- Main shell of a robot joint, between gear and brake housing; 1,500 a year.
- Datum: face against the gear's brim, 70 mm across. Heights run rearwards.
- Gear: 54 mm centring bore, 1.75 deep; on a 64 circle, eight M2 screws at 22.5° + 45° steps, 1.4 kN each, reaching 5 mm in, and a 3 mm dowel at 11.25°. O-ring 56 × 1.
- Arm: eight M3 screws, same circle, from 0° in 45° steps.
- Shaft bearing: 32 outside, from −0.8 to 3.2; thrust 49 N either way. The rotor, 29 across, goes in through its seat from the front.
- Seal retainer: 48 across, seated at 0.3; four M2 on 42, from 45°. O-ring 35 × 1.
- Stator: 50 × 8, from 6.5; windings 45.3 across, reaching forward to 4.5.
- Brake housing: 50 spigot, 1.2 long, seated at 16; four M2 on 54, from 75°; 2 mm dowel on 55 at 120°. This housing carries the shaft's rear bearing.
- Torque, gear to arm: 45 N m.

The 45 N m passes from gear to arm through one flange, clamped by small threads, so I choose 7075 and make the flange 9 mm thick. At a friction of 0.12 the gear screws hold 8 × 1,400 × 0.12 × 0.032 = 43 N m, just short. The gear dowel must therefore be hardened: alone it bears 45/0.032 = 1,406 N, or 199 MPa in shear. A gear screw at 1.4 kN loads its 5 mm of thread with about 1,400/(π × 2 × 5 × 0.75) = 59 MPa. Its hole is blind, while the M3 threads run right through.

The part is turned from bar. Stator bore and neck come first; then, held by the neck, the gear pilot and bearing seat are cut in one chucking, so gear and front bearing share an axis. The rear bearing follows the stator bore, from the first chucking, so the neck is held in soft jaws bored in place, which keep the two within about 0.02 mm.

The neck is 60 mm across, a 5 mm wall around the stator. The rear M2 threads leave 1 mm inside and 2 mm outside. A 0.7 mm lip of 30 mm bore stops the bearing, and a 1 mm step stops the stator. The front wall ends at 3.9 mm, 0.6 short of the windings. Both O-rings get face grooves 0.75 deep. The body is anodised.

CAD program (build123d, mm):

```python
"""Motor housing."""

import math
from build123d import *

FLANGE_D = 70
BODY_D = 60
OUTPUT_H, SPLINE_H, NECK_H = 5, 4, 1
RING_H, BRIM_H, FLANGE_H = 14.1, 2.4, 9
MOTOR_H = 16
SEAM, EDGE, LEAD_IN = 0.2, 0.3, 0.5  # chamfers
PILOT = 0.01
SPLINE_Z = OUTPUT_H
INNER_RING_Z = SPLINE_Z + SPLINE_H
RING_Z = INNER_RING_Z + NECK_H
BRIM_Z = RING_Z + RING_H
MOTOR_Z = BRIM_Z + BRIM_H
M2, M3 = 2, 3
PITCH = {M2: 0.4, M3: 0.5}
DRILL_POINT = 140
MOUNT_PCD, MOUNT_ANGLES = 64, range(0, 360, 45)
MOUNT_SINK = (3.5, 118)  # countersink at the rear mouths: diameter and angle
GEAR_ANGLES = [a + 22.5 for a in MOUNT_ANGLES]
GEAR_THREAD = 6
HOUSING_PCD, HOUSING_ANGLES, HOUSING_THREAD = 54, range(75, 360, 90), 4.5
DOWEL = (2, 6, 3.5)
DOWEL_PCD = 55
DOWEL_ANGLE = 120
GEAR_DOWEL = (3, 10, 5)
GEAR_DOWEL_ANGLE = 11.25
REAM_STOCK, REAM_RUN = 0.2, 0.6
RETAINER_PCD = 42
RETAINER_ANGLES = range(45, 360, 90)
BRIM_BORE = 54
BRIM_GROOVE = (57, 1.5, 0.75)
STATOR_D = 50
STACK_Z = 33
FRONT_BEARING = (25, 32, 4)
FRONT_BEARING_Z = 25.7
PILOT_H, RETAINER_SEAT, RETAINER_ROOM_D = 1.1, 0.3, 48.5
FRONT_LIP_BORE, FRONT_WALL_TOP, END_TURN_ROOM_D = 30, 3.9, 48
FRONT_LIP = FRONT_BEARING_Z + FRONT_BEARING[2] - MOTOR_Z
SEAL_GROOVE = (36, 1.5, 0.75)
MOTOR_HOUSING = [
    (RETAINER_ROOM_D, -PILOT_H, EDGE), (BRIM_BORE - PILOT, -PILOT_H, EDGE), (BRIM_BORE - PILOT, 0),
    (FLANGE_D, 0, EDGE), (FLANGE_D, FLANGE_H, LEAD_IN), (BODY_D, FLANGE_H), (BODY_D, MOTOR_H, SEAM),
    (STATOR_D, MOTOR_H, EDGE), (STATOR_D, STACK_Z - MOTOR_Z), (END_TURN_ROOM_D, STACK_Z - MOTOR_Z),
    (END_TURN_ROOM_D, FRONT_WALL_TOP), (FRONT_LIP_BORE, FRONT_WALL_TOP), (FRONT_LIP_BORE, FRONT_LIP),
    (FRONT_BEARING[1], FRONT_LIP), (FRONT_BEARING[1], RETAINER_SEAT, EDGE), (RETAINER_ROOM_D, RETAINER_SEAT)]


def polar(r, angle):
    return r * math.cos(math.radians(angle)), r * math.sin(math.radians(angle))


def on_circle(d, angles, z=0):
    return [(*polar(d / 2, a), z) for a in angles]


def chamfered(section):
    """The corners of a section as (radius, height), with its chamfers cut."""
    points, out = [Vector(p[0] / 2, p[1]) for p in section], []
    for k, (corner, at) in enumerate(zip(section, points)):
        if len(corner) == 3:
            out += [at + (points[j % len(points)] - at).normalized() * corner[2] for j in (k - 1, k + 1)]
        else:
            out.append(at)
    return [(p.X, p.Y) for p in out]


def half_section(section):
    with BuildSketch(Plane.XZ) as sketch:
        Polygon(*chamfered(section), align=None)
    return sketch.sketch


def annulus(d, bore, z=0):
    with BuildSketch(Plane.XY.offset(z)) as sketch:
        Circle(d / 2)
        Circle(bore / 2, mode=Mode.SUBTRACT)
    return sketch.sketch


def circles(d, places, z=0):
    with BuildSketch(Plane.XY.offset(z)) as sketch:
        with Locations(*[p[:2] for p in places]):
            Circle(d / 2)
    return sketch.sketch


def face_groove(groove, z):
    mean, width, _ = groove
    return annulus(mean + width, mean - width, z)


def point_length(d):
    return d / 2 / math.tan(math.radians(DRILL_POINT / 2))


def core_depth(size, thread):
    return thread + 3 * PITCH[size]


def blind_hole(d, depth):
    """A drilled hole that goes down from z = 0."""
    with BuildPart() as hole:
        revolve(half_section([(0, -depth - point_length(d)), (d, -depth), (d, 0), (0, 0)]), Axis.Z)
    return hole.part


def blind_thread(size, thread):
    with BuildPart() as hole:
        add(blind_hole(size - PITCH[size], core_depth(size, thread)))
        extrude(circles(size, [(0, 0)]), -thread)
    return hole.part


def dowel_hole(dowel):
    d, _, depth = dowel
    with BuildPart() as hole:
        add(blind_hole(d - REAM_STOCK, depth + REAM_RUN))
        extrude(circles(d, [(0, 0)]), -depth)
    return hole.part


UPWARD = (180, 0, 0)

with BuildPart() as housing:
    revolve(half_section(MOTOR_HOUSING), Axis.Z)
    extrude(face_groove(BRIM_GROOVE, 0), BRIM_GROOVE[2], mode=Mode.SUBTRACT)
    extrude(face_groove(SEAL_GROOVE, RETAINER_SEAT), SEAL_GROOVE[2], mode=Mode.SUBTRACT)
    extrude(circles(M2, on_circle(RETAINER_PCD, RETAINER_ANGLES)), FRONT_WALL_TOP, mode=Mode.SUBTRACT)
    with Locations(*on_circle(MOUNT_PCD, MOUNT_ANGLES, FLANGE_H)):
        CounterSinkHole(M3 / 2, MOUNT_SINK[0] / 2, FLANGE_H, MOUNT_SINK[1])
    with Locations(*on_circle(MOUNT_PCD, [GEAR_DOWEL_ANGLE])):
        add(dowel_hole(GEAR_DOWEL), rotation=UPWARD, mode=Mode.SUBTRACT)
    with Locations(*on_circle(MOUNT_PCD, GEAR_ANGLES)):
        add(blind_thread(M2, GEAR_THREAD), rotation=UPWARD, mode=Mode.SUBTRACT)
    with Locations(*on_circle(HOUSING_PCD, HOUSING_ANGLES, MOTOR_H)):
        add(blind_thread(M2, HOUSING_THREAD), mode=Mode.SUBTRACT)
    with Locations(*on_circle(DOWEL_PCD, [DOWEL_ANGLE], MOTOR_H)):
        add(dowel_hole(DOWEL), mode=Mode.SUBTRACT)

result = housing.part
```
